- Carries push and pull between a crank and the elbow of a robot arm. The two pins are parallel and 720 mm apart.
- Datum: the rod's middle plane, square to the pins.
- At each pin: two taper roller bearings, 30 × 55 × 17 mm, set back to back with their cups held 4 mm apart. Outside them sit a 55 mm lip seal on one side and a 55 mm cap on the other, each 7 mm wide.
- Crank and elbow begin 31 mm from the datum on the seal side. A fixed plate stands 34 mm away on the other.
- At the end of travel, a motor's top comes within 42 mm of the lower pin's centre.
- Load: 24.5 kN either way at peak, reversing in two-shift work.
- Oil mist and dust.
- 300 a year.

Two bearing eyes on a plain bar suit a casting, and ductile iron holds a pressed bearing cup well. The rod is cast lying flat and only its eyes are machined.

The eyes are 60 mm long, which leaves 1 mm to the crank. From each face a seat for the 55 mm cups runs 28 mm deep, up to a shoulder 4 mm wide with a 49 mm bore. The seat has room for bearing and seal or cap. It is bored 0.04 mm under size to grip the cups.

The lower eye is held to 41 mm radius to pass the motor. Around the cup that still leaves more than 10 mm of iron.

The shank is 38 × 30 mm, with draft. On about 1,090 mm², 24.5 kN gives 22 MPa. Over 720 mm Euler's formula gives a buckling load of about 250 kN, but that is 230 MPa, too near the iron's yield for the formula to hold. With a yield of 250 MPa, Johnson's formula gives about 200 kN, eight times the load. The shank widens toward the eyes to lead the force round the bores.

CAD program (CadQuery, mm):

```python
"""Link rod."""

import cadquery as cq

ARM_LENGTH = 720
STOCK = 3
CUP_FIT = 0.04
LEAD_IN = 0.5

LOWER_EYE_R = 41  # it clears the motor's top even when the crank has crushed its stop pad at the end of travel
ROD_EYE_R = 52
ROD_HALF = 30
ROD_WIDTH = 38
ROD_THICKNESS = 30
ROD_PAD = [(-30, 0), (-14, 4), (14, 4), (30, 0)]  # cast on its back edge, at mid-length
ROD_SHOULDER = 2


def spun(points):
    """The solid that corners (radius, height) sweep about the Z axis."""
    return cq.Workplane("XZ").polyline(points).close().revolve(360, (0, 0, 0), (0, 1, 0))


def link_rod_casting():
    half, top = ROD_WIDTH / 2, ROD_HALF + STOCK
    edge = [(30, half + 6), (95, half + 4), (112, half), (ARM_LENGTH - 112, half), (ARM_LENGTH - 95, half + 4), (ARM_LENGTH - 30, half + 6)]
    pad = [(ARM_LENGTH / 2 + x, half + y) for x, y in ROD_PAD]
    back = [(x, -y) for x, y in edge[:3] + pad + edge[3:]]
    outline = back + edge[::-1]
    section = cq.Sketch().polygon(outline + outline[:1]).vertices("not (<X or >X)").fillet(20)
    arm = (
        cq.Workplane("XY")
        .placeSketch(section)
        .extrude(ROD_THICKNESS / 2, taper=4)
        .faces(">Z")
        .edges()
        .fillet(5)
        .mirror("XY", union=True)
    )

    lower_eye = spun([(0, -top), (38, -top), (LOWER_EYE_R, 0), (38, top), (0, top)])
    rod_eye = (
        spun([(0, -top), (38, -top), (40, -18), (ROD_EYE_R - 0.6, -18), (ROD_EYE_R, 0), (ROD_EYE_R - 0.6, 18), (40, 18), (38, top), (0, top)])
        .edges(cq.selectors.RadiusNthSelector(1))
        .fillet(3)
        .edges(cq.selectors.RadiusNthSelector(-2))
        .fillet(5)
    )
    return arm.union(lower_eye).union(rod_eye.translate((ARM_LENGTH, 0, 0)))


def rod_cuts():
    """The eye faces, bearing seats and shoulder bore of one eye."""
    seat_r, face_r = (55 - CUP_FIT) / 2, ROD_EYE_R + 3
    side = [
        (49 / 2, ROD_SHOULDER),
        (seat_r, ROD_SHOULDER),
        (seat_r, ROD_HALF - LEAD_IN),
        (seat_r + LEAD_IN, ROD_HALF),
        (face_r, ROD_HALF),
        (face_r, ROD_HALF + STOCK + 1),
        (0, ROD_HALF + STOCK + 1),
    ]
    return spun(side + [(r, -z) for r, z in side[::-1]])


cuts = rod_cuts()
result = link_rod_casting().cut(cuts).cut(cuts.translate((ARM_LENGTH, 0, 0)))
```
